On a round plastic deck, a long M6 bolt stands midway between two arms and holds a landing for docking nodes further down. Its head needs a hard seat on the deck, tied back toward the arm, where the deck is wider.

- All holes lie on a radius of 312 mm about the deck's centre: the M6 bolt at 0°, and M5 threads in the deck at 20° and 26.2°.
- The socket head is 10 mm across; the M5 screws have 10 mm washers.
- The deck's flat runs from its bore at radius 278.5 to the rim at 325.
- Nodes push the bolt with up to 50 N, level.
- People carry the craft by its deck: no sharp edges.
- Salt spray and sun. Ten a year.

The bolt's head would sink into plastic in time; on 3 mm steel it keeps its seat. The strip is 316 stainless for the salt.

All three fixings lie on one circle, so the strip is an arc of 312 mm radius and 14 mm width. It stays on the flat, from radius 305 to 319, well inside bore and rim. The two M5 holes, 34 mm apart near the arm, keep the strip from turning about the bolt and spread the push along the deck. The rim has hardly begun to widen there: it lies at radius 325 at the first hole and 327 at the second.

Holes are 6.6 and 5.5 mm, which leaves 3.7 mm of metal beside the larger one. Both ends are round about their holes. The outline is flat, so laser cutting finishes the shape in one step. Tumbling takes off the burr that hands would find, and passivating restores the surface.

The model, in CadQuery:

```python
"""Deck strip. The origin is the deck's centre, on its top face. The arm lies along x and the bolt at 45°; the brief's angles count back from the bolt toward the arm."""

import math
import cadquery as cq

CLEAR = {3: 3.4, 4: 4.5, 5: 5.5, 6: 6.6}
BOLT_CIRCLE_R = 312
STRIP_T, STRIP_W = 3, 14
STRIP_SCREW_ANGLES = (25, 18.8)  # from the arm


def polar(radius, angle):
    return radius * math.cos(math.radians(angle)), radius * math.sin(math.radians(angle))


GAP_BOLT = polar(BOLT_CIRCLE_R, 45)
STRIP_SCREWS = [polar(BOLT_CIRCLE_R, angle) for angle in STRIP_SCREW_ANGLES]


def strip_outline():
    """A curved strip from the gap bolt toward the arm, round at its end."""
    inner, outer = BOLT_CIRCLE_R - STRIP_W / 2, BOLT_CIRCLE_R + STRIP_W / 2
    end = STRIP_SCREW_ANGLES[1]
    middle = (45 + end) / 2
    return (
        cq.Workplane("XY")
        .moveTo(*polar(outer, 45))
        .threePointArc(polar(outer, middle), polar(outer, end))
        .tangentArcPoint(polar(inner, end), relative=False)
        .threePointArc(polar(inner, middle), polar(inner, 45))
        .tangentArcPoint(polar(outer, 45), relative=False)
        .close()
        .moveTo(*GAP_BOLT)
        .circle(CLEAR[6] / 2)
        .pushPoints(STRIP_SCREWS)
        .circle(CLEAR[5] / 2)
    )


strip = strip_outline().extrude(STRIP_T)

result = strip
```
